Base for the battery box of a mobile therapy robot. Datum: centre of its underside; x left, y back, z up.

- Battery: 4.2 kg, 250 × 120 × 140, centred at x = −112. Its hold-down strap takes M4 screws at x = −253.5 and 29.5, y = 0.
- Circuit board: 210 × 120, M3 supports at x = 52, 136 and 252, y = ±55.
- Below: two steel tubes with M5 threads at x = ±253.5, y = ±40. Between its threads, at y = 0, each has an 11 mm hole in its top, with room for a strap nut under the floor.
- Hood: 540 long, covering front, back and top, but not the ends. Inside it measures 139 front to back, with 152.5 under its top. M4 screws at x = ±230, z = 17, front and back.
- The left end carries a switch (cut-out 19.2 × 12.9), a charging socket (hole 16.5) and a resistor (two M3, 40 apart). They must stay wired when the hood is off.

Indoor, wiped down. 100 a year.

One blank of 2 mm 5052-H32, laser cut and folded, gives floor, ends and hood fixings without welding. The alloy takes an inside bend radius equal to its thickness.

The ends rise 152 mm, 0.5 short of the hood's top, and close the box where the hood is open. The left one carries switch, socket and resistor, so their wires never cross to the hood. Front and back need only 26 mm lips, which stiffen the floor and take the hood's screws; low lips leave the board within reach.

Where the bends meet, each stops 5 mm short of the corner as relief. Above that the ends widen to 138 mm to meet the hood.

Holes of 5.4 mm take M4 clinch nuts for hood and strap, and 4.2 mm holes take M3 clinch standoffs. Neither needs a spanner behind the sheet. Four 5.5 mm holes fix the floor to the tubes.

CAD program (build123d, mm):

```python
"""Box tray."""

import math
from build123d import *

CLEAR = {3: 3.4, 4: 4.5, 5: 5.5, 6: 6.6, 8: 9, 10: 11, 16: 16.5}
RIGHT, LEFT = -1, 1
SIDES = {RIGHT: "right", LEFT: "left"}
TUBE = 40
RAIL_Z = 122
DECK = RAIL_Z + TUBE / 2
SKIN = 1.5
BOX_W = 540
BOX_Y = (432, 571)
BOX_TOP = 296
TRAY_T = 2
LIP_H = 26
BOX_MID = sum(BOX_Y) / 2
HOOD_SCREW_X = (-230, 230)
HOOD_SCREW_DROP = 9
BATTERY = (250, 120, 140)
BATTERY_X = -112
CLAMP_FOOT = 24
CLAMP_X = BATTERY[0] / 2 + SKIN + CLAMP_FOOT - 9
BEARER_X = CLAMP_X - BATTERY_X
TRAY_FOOT_Y = (BOX_MID - 40, BOX_MID + 40)
TRAY_FEET = [(s * BEARER_X, y) for s in SIDES for y in TRAY_FOOT_Y]
CONTROL_X = 152
CONTROL_HOLES = [(x, y) for x in (-100, -16, 100) for y in (-55, 55)]
RESISTOR_AT, RESISTOR_HOLES = (235, 462), 40  # height and depth in the whole robot; on_left_wall() brings them to this part's datum
SWITCH_AT, CHARGE_AT = (250, 510), (250, 545)
DOWN = (Align.CENTER, Align.CENTER, Align.MAX)
X, Y, Z = Vector(1, 0, 0), Vector(0, 1, 0), Vector(0, 0, 1)


def at(x, y, z, way=Z, across=None):
    """A place whose own Z points along way."""
    return Location(Plane((x, y, z), x_dir=across, z_dir=way))


def half_section(points, ease=0.3):
    """The (radius, z) outline of a round piece, with its square outside corners chamfered."""
    ps = [Vector(r, 0, z) for r, z in points]
    sense = sum(a.cross(b).Y for a, b in zip(ps, ps[1:] + ps[:1]))
    out = []
    for a, b, c in zip(ps[-1:] + ps[:-1], ps, ps[1:] + ps[:1]):
        u, v = b - a, c - b
        square = abs(u.dot(v)) < 1e-6 and u.cross(v).Y * sense > 0
        out += [b - u.normalized() * ease, b + v.normalized() * ease] if ease and square and b.X > 0 and min(u.length, v.length) > 2.5 * ease else [b]
    return Face(Wire.make_polygon(out))


def centre_line(corners, shift=0):
    """Straights and arcs through corners (x, y) or (x, y, radius), moved to their left by shift."""
    ps = [Vector(c[0], c[1]) for c in corners]
    ways = [(b - a).normalized() for a, b in zip(ps, ps[1:])]
    here, edges = ps[0] + Z.cross(ways[0]) * shift, []
    for p, c, u, v in zip(ps[1:], corners[1:], ways, ways[1:] + ways[-1:]):
        radius, turn = c[2] if len(c) > 2 else 0, math.atan2(u.cross(v).Z, u.dot(v))
        reach = radius * math.tan(abs(turn) / 2)
        start, end = p - u * reach + Z.cross(u) * shift, p + v * reach + Z.cross(v) * shift
        if (start - here).length > 1e-6:
            edges.append(Edge.make_line(here, start))
        if radius:
            edges.append(Edge.make_tangent_arc(start, u, end))
        here = end
    return edges


def band(corners, right, left):
    """The section of a bent strip that lies between two offsets of its line."""
    a, b = centre_line(corners, right), centre_line(corners, left)
    return Face(Wire([*a, Edge.make_line(a[-1] @ 1, b[-1] @ 1), *b, Edge.make_line(b[0] @ 0, a[0] @ 0)]))


def outline(corners):
    """A closed outline through corners (x, y) or (x, y, radius)."""
    a, b = corners[-1], corners[0]
    start = ((a[0] + b[0]) / 2, (a[1] + b[1]) / 2)
    ps = [start, *corners, start]
    edges = centre_line([c if len(c) > 2 else c[:2] for c in ps])
    face = Face(Wire(edges)).clean()
    return face if face.normal_at().Z > 0 else -face


def mirrored(half):
    """The corners of an outline that is symmetric about the Y axis."""
    return [*half, *[(-c[0], *c[1:]) for c in reversed(half)]]


def cut_round(points):
    add(Solid.revolve(half_section(points, 0), 360, Axis.Z), mode=Mode.SUBTRACT)


def drilled(d, depth, blind=False):
    """A hole along -Z from each current place; a blind one ends in the drill's point."""
    cut_round([(0, 0), (d / 2, 0), (d / 2, -depth), (0, -depth - 0.3 * d * blind)])


def channel(width, height, t, radius):
    """The section of a sheet channel, outside sizes, standing on y = 0."""
    x, r = width / 2 - t / 2, radius + t / 2
    return band([(-x, height), (-x, t / 2, r), (x, t / 2, r), (x, height)], -t / 2, t / 2)


TRAY_NUTS = [at(x, k * ((BOX_Y[1] - BOX_Y[0]) / 2 - TRAY_T), LIP_H - HOOD_SCREW_DROP, Y * -k) for x in HOOD_SCREW_X for k in (-1, 1)] + [at(BATTERY_X + k * CLAMP_X, 0, 0, -Z) for k in (-1, 1)]


def on_left_wall(height, depth):
    return at(BOX_W / 2, depth - BOX_MID, height - DECK, X, Y)


RESISTOR_SCREWS = [on_left_wall(*RESISTOR_AT) * Pos(0, k * RESISTOR_HOLES / 2) for k in (-1, 1)]

depth, height, bend = BOX_Y[1] - BOX_Y[0], BOX_TOP - DECK - SKIN - 0.5, 2 * TRAY_T + 1
with BuildPart() as tray:
    extrude(Plane.XZ * channel(BOX_W, height, TRAY_T, TRAY_T), amount=depth / 2 - bend, both=True)
    extrude(Plane.YZ * channel(depth, LIP_H, TRAY_T, TRAY_T), amount=BOX_W / 2 - bend, both=True)
    for x in (-BOX_W / 2, BOX_W / 2 - TRAY_T):  # the end walls widen to meet the hood
        extrude(Plane.YZ.offset(x) * outline(mirrored([(depth / 2 - 0.5, 2 * bend), (depth / 2 - 0.5, height, 3)])), amount=TRAY_T)
    with Locations(*[at(x, y - BOX_MID, TRAY_T) for x, y in TRAY_FEET]):
        drilled(CLEAR[5], TRAY_T)
    with Locations(*TRAY_NUTS):
        drilled(5.4, TRAY_T)  # for M4 clinch nuts
    with Locations(*[at(CONTROL_X + x, y, TRAY_T) for x, y in CONTROL_HOLES]):
        drilled(4.2, TRAY_T)  # for M3 clinch standoffs
    with Locations(*RESISTOR_SCREWS):
        drilled(CLEAR[3], TRAY_T)
    with Locations(on_left_wall(*CHARGE_AT)):
        drilled(CLEAR[16], TRAY_T)
    with Locations(on_left_wall(*SWITCH_AT)):
        Box(19.2, 12.9, TRAY_T, align=DOWN, mode=Mode.SUBTRACT)  # rocker switch cut-out

result = tray.part
```
